- Output arm for a micro servo, for linkages on four sides at once.
- Links are 0.7 mm wire, hooked in 6.7 mm from the axis, 90 degrees apart.
- The shaft ends in a spline 2.5 mm long: 20 rounded teeth, 3.6 mm over the crests, 0.18 mm deep. Below it is a shoulder that the arm must not touch.
- A 1.4 x 5 mm screw with a 2.7 mm head holds the arm on. The hole in the shaft's end is 4.2 mm deep.
- Stall torque is 0.069 N m, and one link may take all of it.
- The user fits and removes it by hand. It works outdoors.
- 500,000 a year, packed loose in the bag.

One link at full torque pulls with 69 / 6.7 = 10.3 N. At the hub's edge, 3.9 mm inward, a 3.2 x 0.9 mm arm sees 10.3 x 3.9 / (0.9 x 3.2² / 6) = 26 MPa. Acetal yields at 65 or more, and it wears well against the wire.

The socket repeats the spline 0.02 mm tighter, a push fit by hand, with a lead-in at its mouth. It is 2.4 mm deep, so the shaft's end meets its floor while 0.1 mm remains above the shoulder. The 5.6 mm hub leaves about 1 mm of wall round the spline.

The floor is 1.3 mm thick, so the screw reaches 3.7 mm into the 4.2 mm hole. Its head bears round a 2.1 mm opening.

The arms reach 8.4 mm and have 0.8 mm link holes. One flat face and a drafted hub suit a simple injection mould, gated at an arm's tip.

The model, in build123d:

```python
"""Cross horn, lying on its flat face at z = 0. The socket opens upward; on the shaft the arm sits the other way up."""

import math
from build123d import *

DRAFT = 0.5
PRESS = 0.02  # the socket is this much tighter than the spline, on the diameter
LEAD_IN = 0.1
SPLINE_D, SPLINE_DEPTH, SPLINE_TEETH = 3.6, 0.18, 20  # fine serration, its count
HUB_D, HUB_H, SOCKET_L, ARM_T = 5.6, 3.7, 2.4, 0.9
HORN_HOLE_D, LINK_HOLE_D = 2.1, 0.8
LINK_RADII = (6.7, 9.1, 11.5)
ARM_W = 3.2
SHORT_REACH = 8.4
ON_BASE = (Align.CENTER, Align.CENTER, Align.MIN)


def at_angle(r, angle):
    return r * math.cos(angle), r * math.sin(angle)


def level(z, x=0, y=0, toward=1):
    """A level sketch plane that faces up, or down."""
    return Plane((x, y, z), x_dir=(1, 0, 0), z_dir=(0, 0, toward))


def boss(x, y, z0, z1, d, taper=DRAFT, mode=Mode.ADD):
    """A round boss or hole, d across at z0, that narrows toward z1."""
    length = abs(z1 - z0)
    with Locations(level(z0, x, y, z1 - z0)):
        if taper:
            Cone(d / 2, d / 2 - length * math.tan(math.radians(taper)), length, align=ON_BASE, mode=mode)
        else:
            Cylinder(d / 2, length, align=ON_BASE, mode=mode)


def lead_in(x, y, z, d, toward, size=LEAD_IN):
    """A chamfer at the mouth of a hole that runs from z up (1) or down (-1)."""
    with Locations(level(z, x, y, toward)):
        Cone(d / 2 + size, d / 2 - size, 2 * size, align=ON_BASE, mode=Mode.SUBTRACT)


def serration(z, play=0):
    """The section of the output spline: round crests and round valleys."""
    tip, step = (SPLINE_D + play) / 2, 2 * math.pi / SPLINE_TEETH
    pitch = tip - SPLINE_DEPTH / 2
    with BuildSketch(level(z)) as section:
        with BuildLine():
            for k in range(SPLINE_TEETH):
                for middle, r in ((k, tip), (k + 0.5, tip - SPLINE_DEPTH)):
                    ThreePointArc(at_angle(pitch, (middle - 0.25) * step), at_angle(r, middle * step), at_angle(pitch, (middle + 0.25) * step))
        make_face()
    return section.sketch


def straight_arms(count, reach):
    with BuildSketch() as arms:
        Circle(HUB_D / 2)
        with PolarLocations(reach / 2, count):
            SlotOverall(reach, ARM_W)
    return arms.sketch


arms = straight_arms(4, SHORT_REACH)
link_holes = [at_angle(LINK_RADII[0], k * math.pi / 2) for k in range(4)]

with BuildPart() as part:
    extrude(arms, amount=ARM_T)
    boss(0, 0, ARM_T, HUB_H, HUB_D)
    # The socket is a push fit on the spline
    extrude(serration(HUB_H - SOCKET_L, -PRESS), amount=SOCKET_L, mode=Mode.SUBTRACT)
    lead_in(0, 0, HUB_H, SPLINE_D - 2 * SPLINE_DEPTH, -1, 0.3)
    boss(0, 0, 0, HUB_H, HORN_HOLE_D, taper=0, mode=Mode.SUBTRACT)
    for x, y in link_holes:
        boss(x, y, 0, ARM_T, LINK_HOLE_D, taper=0, mode=Mode.SUBTRACT)

result = part.part
```
